- Job: an upright beside a robot's arm that carries the two pulleys of a toothed belt, one near each end.
- It stands between two end plates 1,448 mm apart. Datum: its lower end.
- Pulley axles at 51 and 1,395 mm, square to one flat side. Each axle has a 30 mm round foot that rests on that side. An M10 screw passes through the foot into a steel block, 15.9 × 50.8 × 52 mm, behind that side, and clamps the two together.
- The upper axle must be able to shift 4 mm up or down from its place, to tension the belt.
- The belt's middle runs 25.5 mm from the flat side. Worst load: up to 5 kN on the upper pulley, along the mast, if the arm runs onto its buffer at full speed.
- It rides on the arm, so weight counts.
- 120 a year.

The clamping blocks need a hollow behind a flat wall, which is what a rectangular tube offers. I choose S235 tube, 63.5 × 25.4 × 3.175 mm. Its inside, 57.1 × 19 mm, takes the block with room to slide.

The belt pulls outside the tube, so the mast bends: 5,000 N × 38 mm from belt to tube centre is 190 Nm. At the axle hole, with part of one wall gone, that and the compression come to about 74 MPa. A thicker wall would only add weight to the arm.

Both axle holes are 20 mm wide for an M10 screw, which gives the upper axle 5 mm each way. At the end of that shift the 30 mm foot still just covers the hole.

The tube is sawn to 1,448 mm, drilled through one wall only and powder-coated. A round of 40 mm about each hole is masked and stays bare: it takes the 30 mm foot with its 5 mm shift each way. Coating under the feet would creep, and the M10 screws would lose their tension.

The part in CadQuery (millimetres):

```python
"""Belt mast."""

import cadquery as cq

ONE_L = 1448
MAST_W = 25.4
MAST_D = 63.5
MAST_WALL = 3.175
MAST_R = 4.76
MAST_HOLE = 20
PULLEYS_Z = (51, 1395)

bore = (
    cq.Workplane("XY")
    .rect(MAST_W - 2 * MAST_WALL, MAST_D - 2 * MAST_WALL)
    .extrude(ONE_L)
    .edges("|Z")
    .fillet(MAST_R - MAST_WALL)
)
axle_holes = (
    cq.Workplane("YZ", origin=(-MAST_W / 2, 0, 0))
    .pushPoints([(0, z) for z in PULLEYS_Z])
    .circle(MAST_HOLE / 2)  # wide, so that the upper axle can shift to tension the belt
    .extrude(MAST_WALL)
)
mast = (
    cq.Workplane("XY")
    .rect(MAST_W, MAST_D)
    .extrude(ONE_L)
    .edges("|Z")
    .fillet(MAST_R)
    .cut(bore)
    .cut(axle_holes)
)

result = mast
```
